In a servo motor this cap clamps the front bearing's outer ring and seats the holding brake behind it. Take the ring's rear face as datum, rearward positive. The ring is 52 mm outside and about 46 inside, where the bearing's shield begins, in a 52 bore whose boss ends at 2.2; the cap must clamp the ring at every tolerance, without shims.

The brake's flat face lies at 5, with a pilot 45.96 across and 2 long pointing forward. Four M5 screws on a 62 circle, at 45 degrees, pass from the shield into the brake and pull with 3 kN each. A 4 mm dowel on the same circle, at 0 degrees, links brake and shield. The brake holds 12 Nm; the shaft inside is 30 across. 3,000 a year are wanted, for a dry, warm place.

All 12 kN of screw force has to reach the bearing ring and not the boss. So the cap gets a 2.5 mm spigot that enters the bearing's seat in the shield, against 2.2 mm of free depth. Its flange then stands a nominal 0.3 off the boss, which covers the scatter of bearing and bores.

The spigot is 51.94 across and slides into the 52 bore. The cap's own bore is 46, where the brake's pilot centres. That leaves a narrow face on the ring, from the cap's chamfer at 47 across to the ring's own 1 mm corner at 50: about 230 mm², loaded to 52 MPa. Steel takes that easily.

The flange is 74 across and 2.5 thick. It needs no more, because the brake's body backs it all over. Four 5.5 holes let the screws through, and a 4.1 hole takes the dowel, which sets the cap's angle.

It is a round part with five holes, so I turn it from free-cutting steel tube, drill it and blacken it.

The model, in CadQuery:

```python
"""Bearing cap."""

import cadquery as cq

LEAD_IN = 0.5
CLEAR = {3: 3.4, 4: 4.5, 5: 5.5}
BRAKE_CIRCLE = 62
FRONT_BEARING = (25, 52, 15, 33.6, 34.1)
CAP_D, CAP_BORE, CAP_SPIGOT, CAP_T = 74, 46, 2.5, 2.5
GUIDE_ANGLE = 0
GUIDE_IN_CAP = 4.1


def cap_outline():
    """The cap's outside, from the face on the bearing to the face under the brake."""
    r, top = FRONT_BEARING[1] / 2 - 0.03, CAP_SPIGOT + CAP_T
    return [(r - LEAD_IN, 0), (r, LEAD_IN), (r, CAP_SPIGOT), (CAP_D / 2 - LEAD_IN, CAP_SPIGOT), (CAP_D / 2, CAP_SPIGOT + LEAD_IN), (CAP_D / 2, top)]


top, bore = CAP_SPIGOT + CAP_T, CAP_BORE / 2
cap = (
    cq.Workplane("XZ")
    .polyline([(bore, LEAD_IN), (bore + LEAD_IN, 0), *cap_outline(), (bore + LEAD_IN, top), (bore, top - LEAD_IN)])
    .close()
    .revolve(360, (0, 0), (0, 1))
    .copyWorkplane(cq.Workplane("XY", origin=(0, 0, top)))
    .polarArray(BRAKE_CIRCLE / 2, 45, 360, 4)
    .hole(CLEAR[5])
    .copyWorkplane(cq.Workplane("XY", origin=(0, 0, top)))
    .polarArray(BRAKE_CIRCLE / 2, GUIDE_ANGLE, 360, 1)
    .hole(GUIDE_IN_CAP)
)

result = cap
```
